This is the fixed half of a robot's elbow. Taking the elbow's axis as zero: the upper arm's sheet flange ends in a flat face 5 mm ahead of it, with screw holes for M4 at 58 and 72 mm up. The forearm's two cheeks stand 11.4 mm apart and carry a 6 mm pin on the axis, with a bush 8 mm outside and 10 long, and a 0.5 mm washer at each cheek. A second 6 mm pin, 13 mm from the axis, points down and 10° forward when the arm is straight, and must be stopped at both ends of the 90° forward bend. Behind, a push rod with a 12 mm eye turns 20 mm from the axis, from 45° above to 45° below; its shank, 7 mm wide, rises from the eye and always leans 4.5° back. The forearm's shell is slotted in front, 22 mm from the axis, and on over the top, where the upper arm's cuff covers the slot; visitors' fingers must stay out. They may pull the hand with 50 N, 299 mm below. 200 are needed yearly.

A visitor's backward pull on the straight arm decides the section. At the lower screw it bends the part by 50 N × 357 mm = 17.9 N m. The stem is 11 mm deep and 10 wide, less a 4 mm thread, which leaves 121 mm³ and gives about 148 MPa; 6061-T6 yields at 276. It is milled from bar, reamed for the bush, tapped, and painted because it shows.

The width of 10 mm leaves 0.4 mm of play between the washers.

In front the part widens to a disc of 20 mm radius, which fills the shell's slot ahead of the stem at every angle; behind the stem the cuff covers it. An arc-shaped slot in this disc, 6.4 mm wide, takes the second pin and stops it about 1° outside the range. A backward pull presses there with 50 × 299/13 = 1,150 N, or 19 MPa.

Behind, the stem is flat at 6 mm and the boss has a radius of 9.5 mm. The rod's eye clears them by 2.1 and 4.5 mm. With the elbow fully bent, the rod's shank passes the boss at 2.2 mm.

The model, in build123d:

```python
"""Knuckle. Carries the elbow's bush, in an H7 seat; its disc keeps fingers out of the shells' slot. The sketch's origin is the elbow's axis; its x points back and its y up."""

import math
from build123d import *

LINK_Y = 2
ELBOW_Y = 7
KNUCKLE_W = 10
KNUCKLE_R = 9.5
KNUCKLE_L = 80
KNUCKLE_BACK = 6
KNUCKLE_HOLES = (58, 72)
ELBOW_SEAT = 8
PIN_D = 6
KNUCKLE_DISC, ELBOW_RANGE, ELBOW_STOP_R, ELBOW_STOP_AT, STOP_SLOT = 20, 90, 13, 260, PIN_D + 0.4
X = Vector(1, 0, 0)


def rod(start, way, d, length):
    return Solid.make_cylinder(d / 2, length, Plane(Vector(start), z_dir=way))


def cut(*tools):
    add(list(tools), mode=Mode.SUBTRACT)


def holes(points, d):
    """Round holes in the sketch that is being drawn."""
    with Locations(*points):
        Circle(d / 2, mode=Mode.SUBTRACT)


def outline(points, corner=0, sharp=()):
    """A polygon with rounded corners, but for those at the sharp points."""
    if sum(a[0] * b[1] - a[1] * b[0] for a, b in zip(points, [*points[1:], points[0]])) < 0:
        points = points[::-1]
    with BuildSketch() as sketch:
        Polygon(*points, align=None)
        if corner:
            fillet([v for v in sketch.vertices() if all(math.dist((v.X, v.Y), p) > 0.01 for p in sharp)], corner)
    return sketch.sketch


def window(x0, x1, y0, y1, corner):
    return outline([(x0, y0), (x1, y0), (x1, y1), (x0, y1)], corner)


def stop_slot():
    """The forearm's stop pin runs in it, and meets its ends a degree beyond the range."""
    with BuildSketch() as slot:
        with BuildLine(mode=Mode.PRIVATE):
            travel = CenterArc((0, 0), ELBOW_STOP_R, ELBOW_STOP_AT - ELBOW_RANGE, ELBOW_RANGE)
        SlotArc(travel, STOP_SLOT)
    return slot.sketch


with BuildPart() as knuckle:
    with BuildSketch() as sketch:
        Circle(KNUCKLE_DISC)
        add(window(KNUCKLE_BACK, 30, -30, 30, 0), mode=Mode.SUBTRACT)
        Circle(KNUCKLE_R)
        add(window(LINK_Y - ELBOW_Y, KNUCKLE_BACK, 0, KNUCKLE_L, 0))
        fillet([v for v in sketch.vertices() if 1 < abs(v.Y) < KNUCKLE_DISC], 4.5)
        holes([(0, 0)], ELBOW_SEAT)
        add(stop_slot(), mode=Mode.SUBTRACT)
    extrude(amount=KNUCKLE_W / 2, both=True)
    chamfer([e for e in knuckle.edges().filter_by(GeomType.CIRCLE) if abs(e.radius - ELBOW_SEAT / 2) < 0.01], 0.3)
    cut(*(rod((-10, y, 0), X, 4, 20) for y in KNUCKLE_HOLES))

result = knuckle.part
```
